A motor's rear cap houses a circuit board giving off up to 3.6 W and must shed that heat in 40 °C air, mounted any way up, sealed to IP65. Measured from its rim, which meets a gasket about 73 mm square, a 44 mm encoder reaches 9.4 mm in, its cable loop needs 15 mm more, and the 63.4 mm square board follows, its corners cut away to a radius of 7.2 mm round the cap's screws, 1.6 mm thick with plugs 7.3 mm high and M2.5 screws at ±8.6 and ±28.4 mm. M3 × 35 screws at ±31 mm both ways reach 17.6 mm beyond the rim to their threads, through 5 mm sleeves, and an M16 × 0.75 connector enters one side 15.5 mm from the rim; 2,000 a year.

Heat and the many small features point to an aluminium die casting, A380, drilled and tapped afterwards.

The cap is 42 mm deep with a 3 mm floor, which leaves about 18 mm for the cable loop. Posts 2.5 mm high hold the board close to the floor, where a soft pad can bridge the gap. Outside, 28 fins 4.5 mm high run at 45°, mirrored in each quadrant, so air can rise between them whichever side is up.

Four round pads among the fins back the board screws. Floor and post are only 5.5 mm thick together, and the drilled M2.5 holes go about 6.5 mm deep, so without the pads they would break through.

Cap screws seat 10 mm from the rim, at the bottom of 6.3 mm holes; that suits the M3 × 35 length. Seats 1.2 mm deep in the rim locate the sleeves. A spot face and recess at the M16 thread take the connector's O-ring.

The part in build123d (millimetres):

```python
"""Cap."""

import functools
import math
from build123d import *

CAP_SCREW = 31
CAP_SCREWS = [(i * CAP_SCREW, j * CAP_SCREW) for i in (1, -1) for j in (1, -1)]
SLEEVE_SEAT = 5.1
SLEEVE_SINK = 1.2
CAP, CAP_L, CAP_CLIP, CAP_DRAFT = 73.6, 42, 3.7, 0.8
CAP_WALL, CAP_FLOOR, CAP_BOSS_R, CAP_CORE_DRAFT = 3.5, 3, 5.3, 1.6
CAP_HOLE, CAP_SCREW_HOLE = 6.3, 3.4
CAP_SEAT = 10
FIN_T, FIN_H, FIN_PITCH, FIN_DRAFT, FIN_START, FIN_ROOT_R = 2.1, 4.5, 6, 4, 5.2, 0.5
FIN_ENDS = (26.4, 33.2, 35.4, 35.4)  # how far the diagonal fin and its neighbours run out
PAD_X, PAD_Y, PAD_R = 8.6, 28.4, 4.4
PADS = [(i * PAD_X, j * PAD_Y) for i in (1, -1) for j in (1, -1)]
STANDOFF_H, STANDOFF_R, BOARD_TAP = 2.5, 2.8, 5.2
SIGNAL_AT, SIGNAL_SEAT = 15.5, 36.35  # from the cap's rim, from its middle
SIGNAL_THREAD = 16
SIGNAL_TAIL, SIGNAL_SPOT, SIGNAL_GLAND_D, SIGNAL_GLAND = 4.2, 20.5, 18.6, 0.8  # the board lifts out past the tail
ON_TOP = (Align.CENTER, Align.CENTER, Align.MIN)
BELOW = (Align.CENTER, Align.CENTER, Align.MAX)


def turned(points):
    """A solid of revolution about z from (radius, z) corners."""
    with BuildPart() as body:
        with BuildSketch(Plane.XZ):
            with BuildLine():
                Polyline(*points, close=True)
            make_face()
        revolve(axis=Axis.Z)
    return body.part


def drill_depth(d, depth):
    """Full-diameter depth of the drilled hole under a thread of that depth."""
    return depth + {2.5: 0.9, 3: 1, 4: 1.5, 5: 1.8, 8: 3}[d]


TAP_DRILL = {2.5: 2.05, 3: 2.5, 4: 3.3, 5: 4.2, 6: 5, 8: 6.8}


def tapped(d, depth):
    """A blind tapped hole from z = 0 downward, with the drill's point under it."""
    r, drilled = TAP_DRILL[d] / 2, drill_depth(d, depth)
    return turned([(0, 0), (d / 2, 0), (d / 2, -depth), (r, -depth), (r, -drilled), (0, -drilled - r / math.tan(math.radians(70)))])


def sharp_corners(sketch):
    """The vertices of a sketch in the making at which its outline kinks."""
    found = []
    for v in sketch.vertices():
        ways = [e.tangent_at(k) for e in sketch.edges() for k in (0, 1) if (e.position_at(k) - Vector(v)).length < 1e-4]
        if len(ways) == 2 and abs(ways[0].dot(ways[1])) < 0.999:
            found.append(v)
    return found


def drafted(outline, height, angle, radius=0):
    """A prism on z = 0 that narrows upward; radius rounds its top edges."""
    with BuildPart() as prism:
        extrude(outline, height, dir=(0, 0, 1))
        draft(prism.faces().filter_by_position(Axis.Z, 0.1, height - 0.1), Plane.XY, angle)
        if radius:
            fillet(prism.edges().group_by(Axis.Z)[-1], radius)
    return prism.part


def clipped_square(side, clip, radius=1.5):
    with BuildSketch() as square:
        Rectangle(side, side)
        chamfer(square.vertices(), clip)
        fillet(square.vertices(), radius)
    return square.sketch


def opening(side, boss, radius=1.5):
    """The room inside the cap: a square less the four screw bosses."""
    with BuildSketch() as room:
        Rectangle(side, side)
        with Locations(*CAP_SCREWS):
            Circle(boss, mode=Mode.SUBTRACT)
        fillet(sharp_corners(room), radius)
    return room.sketch


def fin_outline():
    """The roots of one quadrant's seven fins and its pad."""
    step = FIN_PITCH * math.sqrt(2)
    with BuildSketch() as pad:
        with Locations((PAD_X, PAD_Y)):
            Circle(PAD_R)
        with Locations(Rot(Z=45) * Pos(0, 2.5 * FIN_PITCH)):
            Rectangle(2 * CAP, FIN_PITCH, mode=Mode.INTERSECT)
    with BuildSketch() as fins:
        for k, end in enumerate(FIN_ENDS):
            a, b = (FIN_START, FIN_START + k * step), (end - k * step, end)
            for p, q in {(a, b), (a[::-1], b[::-1])}:
                SlotCenterPoint(((p[0] + q[0]) / 2, (p[1] + q[1]) / 2), q, FIN_T)
        add(pad.sketch)
        fillet(sharp_corners(fins), 0.8)
    return fins.sketch


@functools.cache
def cap_casting():
    """The cap as it leaves the die, which parts at its rim, z = 0."""
    floor, slope = CAP_L - CAP_FLOOR, math.tan(math.radians(CAP_CORE_DRAFT))
    with BuildPart() as fins:
        with Locations((0, 0, CAP_L)):
            for root in fin_outline().faces():
                add(drafted(root, FIN_H, FIN_DRAFT, 0.3))
        mirror(about=Plane.YZ)
        mirror(about=Plane.XZ)
        Box(2 * CAP, 2 * CAP, CAP_L, align=ON_TOP)
        face = fins.faces().filter_by_position(Axis.Z, CAP_L - 0.01, CAP_L + 0.01)[0]
        fillet([edge for root in face.inner_wires() for edge in root.edges()], FIN_ROOT_R)
    with BuildPart() as cap:
        add(drafted(clipped_square(CAP, CAP_CLIP, 2), CAP_L + FIN_H, CAP_DRAFT))
        add(fins.part, mode=Mode.INTERSECT)
        add(drafted(opening(CAP - 2 * CAP_WALL, CAP_BOSS_R, 3), floor, CAP_CORE_DRAFT, 1), mode=Mode.SUBTRACT)
        with Locations(*[(x, y, floor - STANDOFF_H) for x, y in PADS]):
            Cone(STANDOFF_R - 0.3, STANDOFF_R, STANDOFF_H, align=ON_TOP)
        with Locations(*CAP_SCREWS):  # cored leads of the screw holes
            lead = CAP_HOLE / 2 - 0.25
            add(turned([(0, 0), (1.55, 0), (1.25, CAP_SEAT + 0.5), (lead - (CAP_L - CAP_SEAT) * slope, CAP_SEAT + 0.5), (lead, CAP_L), (0, CAP_L)]), mode=Mode.SUBTRACT)
    return cap.part


with BuildPart() as cap:
    add(cap_casting())
    with Locations(*CAP_SCREWS):
        Cylinder(SLEEVE_SEAT / 2, SLEEVE_SINK, align=ON_TOP, mode=Mode.SUBTRACT)
        add(turned([(0, 0), (CAP_SCREW_HOLE / 2, 0), (CAP_SCREW_HOLE / 2, CAP_SEAT), (CAP_HOLE / 2, CAP_SEAT), (CAP_HOLE / 2, CAP_L), (0, CAP_L)]), mode=Mode.SUBTRACT)
    with Locations(*[(x, y, CAP_L - CAP_FLOOR - STANDOFF_H) for x, y in PADS]):
        add(tapped(2.5, BOARD_TAP), rotation=(180, 0, 0), mode=Mode.SUBTRACT)
    with Locations(Plane((0, SIGNAL_SEAT, SIGNAL_AT), x_dir=(1, 0, 0), z_dir=(0, 1, 0))):
        Cylinder(SIGNAL_SPOT / 2, 2, align=ON_TOP, mode=Mode.SUBTRACT)
        Cylinder(SIGNAL_GLAND_D / 2, SIGNAL_GLAND, align=BELOW, mode=Mode.SUBTRACT)
        Cylinder(SIGNAL_THREAD / 2, SIGNAL_TAIL, align=BELOW, mode=Mode.SUBTRACT)

result = cap.part
```
